- Four of these clamp a small motor's aluminium housings in a row, from the rear housing to the front one.
- Datum: the face on which the screw bears. From there a 3.3 mm clearance hole runs 84.5 mm to the front housing, which has an M3 thread in die-cast aluminium, 6.5 mm deep, with 1.2 mm of drilled hole beyond.
- The bearing face is the floor of a counterbore, 5.7 mm across and 6 mm deep. Another housing closes it, so nothing may stand out. The driver comes straight in.
- Clamp force 1.5 kN each. Shaft loads add a pull of up to about 170 N.
- The aluminium warms by up to 75 K in use.
- 80,000 a year.

The stack is 84.5 mm deep, so a 90 mm screw puts 5.5 mm, or 1.8 diameters, into the aluminium thread and stops 1 mm short of its end. The head is 5.5 mm across and 3 mm high with a 2.5 mm hexagon socket, which suits the narrow counterbore.

At this volume it is cold-headed from 23MnB4 wire, thread-rolled, hardened and zinc-plated. Only the last 12 mm carry thread. The shank stays at 2.68 mm, the size from which an M3 thread rolls up.

The slim shank also works as a spring: 1.5 kN stretches it 1500 x 84.5 / (205,000 x 5.64) = 0.11 mm, so a little settling in the joints costs little clamp. Hot aluminium outgrows it by 0.07 mm and adds about 950 N. That makes about 490 MPa in the thread, which the hardened steel bears.

CAD program (OpenSCAD, mm):

```openscad
// Tie screw.

$fn = 96;

TIE_L = 90;
TIE_SHANK = 2.68;
TIE_ROLLED = 12;

// as ISO 4762 M3, longer than the stock sizes
TIE_HEAD_D = 5.5;
TIE_HEAD_H = 3;
TIE_KEY = 2.5;
TIE_KEY_DEPTH = 1.5;

eps = 0.01;

// half a section as (r, z)
TIE_HEAD = [
    [TIE_SHANK / 2, -0.2],
    [TIE_SHANK / 2 + 0.2, 0],
    [TIE_HEAD_D / 2, 0],
    [TIE_HEAD_D / 2, TIE_HEAD_H - 0.3],
    [TIE_HEAD_D / 2 - 0.3, TIE_HEAD_H],
    [0, TIE_HEAD_H]
];

difference() {
    rotate_extrude()
        polygon(concat(
            [
                [0, -TIE_L],
                [1.5, -TIE_L],
                [1.5, TIE_ROLLED - TIE_L],
                [TIE_SHANK / 2, TIE_ROLLED - TIE_L]
            ],
            TIE_HEAD
        ));

    // hex key socket, TIE_KEY across flats
    translate([0, 0, TIE_HEAD_H - TIE_KEY_DEPTH])
        cylinder(r = TIE_KEY / 2 / cos(30), h = TIE_KEY_DEPTH + eps, $fn = 6);
}
```
